Dirty water rises into the filter basket through one opening in its floor. We need a non-return valve there: wide open in the flow, and shut when the pump stops, so that the dirt stays in while the machine is lifted out.

Take the opening's middle as datum, on the flat seat round its top. The opening is 155 mm wide and 30 mm front to rear. The seat reaches 82.5 mm to each side, 29.5 mm ahead and 18.5 mm behind. Three 4 mm pegs, 3 mm high, stand 21.5 mm ahead, in the middle and 60 mm to each side. A strip 10 mm wide goes over them and clamps whatever lies beneath.

Flow is about 12 m³/h. During lifting up to 180 mm of water stands on the valve. Leaves, sand, chlorinated water to 35 °C. One a machine, 20,000 a year.

A flap that is its own hinge has no pin for sand to jam. Silicone stays supple in chlorinated water. The flap needs two thicknesses, so it is pressed in a mould, parted at its flat sealing face.

The sheet is 164 x 45 mm and 1 mm thick where it is clamped and bends. Behind a free hinge strip of 5 mm it thickens to 3 mm. The water above weighs 1.8 kPa, or 8 N over the opening, and at three times the thickness the leaf is 27 times as stiff across the 30 mm gap. It overlaps the opening by 4.5 mm at the sides and 3.5 mm at the rear.

Opening is easy: 12 m³/h through 4,650 mm² flows at 0.72 m/s, which pushes with about 1.2 N, or 18 N mm about the hinge. The leaf weighs only some 0.02 N in water, too little to shut it. The hinge does that: it is moulded flat, and in silicone of about 3 MPa it springs back with some 6 N mm from 45°. It is kept thin so that the flow can bend it. Three 3.7 mm holes grip the pegs until the strip is on.

CAD program (CadQuery, mm):

```python
"""Inlet flap. The origin is the middle of the sheet's sealing face, 4 mm ahead of the opening's middle; Y points to the rear and Z up."""

import math
import cadquery as cq

FLAP_THICK = 1
FLAP_HINGE = 5
INLET_FLAP = (164, 45)
FLAP_PEGS = (-60, 0, 60)
PEG_D = 4
LEAF_THICK, LEAF_LENGTH = 3, 30  # behind its thin hinge the flap is thick, and sags under 2 with the hull's water on it
LEAF_DRAFT = 10


def tan(degrees):
    return math.tan(math.radians(degrees))


def rounded(size, corner):
    return cq.Sketch().rect(*size).vertices().fillet(corner)


def pad(at, tip, root, size, corner, draft):
    """A drafted block rising along Z from root to tip, of that size at its tip."""
    grow = (tip - root) * tan(draft)
    return (
        cq.Workplane("XY", origin=(*at, root))
        .placeSketch(rounded([s + 2 * grow for s in size], corner + grow))
        .extrude(tip - root, taper=draft)
    )


def inlet_pegs():
    return [(x, FLAP_HINGE - INLET_FLAP[1] / 2) for x in FLAP_PEGS]


def make_inlet_flap():
    sheet = (
        cq.Workplane("XY")
        .box(*INLET_FLAP, FLAP_THICK, centered=(True, True, False))
        .edges("|Z")
        .fillet(4)
        .faces(">Z")
        .workplane(origin=(0, 0, 0))
        .pushPoints(inlet_pegs())
        .hole(PEG_D - 0.3)
    )
    leaf = pad(
        (0, (INLET_FLAP[1] - LEAF_LENGTH) / 2),
        LEAF_THICK,
        FLAP_THICK,
        (INLET_FLAP[0] - 1, LEAF_LENGTH - 1),
        4,
        LEAF_DRAFT,
    )
    return sheet.union(leaf)


result = make_inlet_flap()
```
